Three small clamps hold a resolver's case on the end of a motor. The case must turn for angle setting while they are loose, and stay put once they are tight.

- Resolver flange: 52.4 across, 2.5 thick, lying on the motor's end face. Above the flange the case is 48 across.
- M3 threads in the end face, three on a 61 circle round the same centre; screw heads 5.5 across.
- Load: only the resolver's own weight, 160 g, under the arm's shocks.
- Inside a closed box, dry, with brake dust possible.
- 9,000 a year.

The screw stands 4.3 outside the flange's edge, so the clamp must bridge from screw to flange. A plain round shape does this at any angle, so nobody has to align it, and it can be turned complete from bar in one set-up. Free-cutting steel suits that, and zinc plating keeps it from rusting.

The head is 12 across and 2 thick. It laps the flange by 1.7 and stays 0.5 clear of the case above. Below it a heel, 8 across, passes the flange's edge with 0.3 to spare, so the case can turn freely.

The heel is 2.3 high against a 2.5 flange. It stops 0.2 short of the end face, so the screw's force goes into the flange first; the heel then limits how far the clamp can tip. The hole is 3.4 for the M3 screw.

CAD program (OpenSCAD, mm):

```openscad
// Resolver clamp. Z = 0 bears on the resolver's flange; the heel stops just short of the housing.

$fn = 96;

CLEAR = 3.4; // M3
RESOLVER_FLANGE_T = 2.5;
CLAMP_D = 12;
CLAMP_HEEL_D = 8;
CLAMP_T = 2;
CLAMP_SQUEEZE = 0.2;

heel = RESOLVER_FLANGE_T - CLAMP_SQUEEZE;

// A half section to revolve about Z. Points are (diameter, z).
module half_section(points) {
    polygon([for (p = points) [p[0] / 2, p[1]]]);
}

rotate_extrude()
    half_section([
        [CLEAR, -heel],
        [CLAMP_HEEL_D, -heel],
        [CLAMP_HEEL_D, 0],
        [CLAMP_D, 0],
        [CLAMP_D, CLAMP_T],
        [CLEAR, CLAMP_T]
    ]);
```
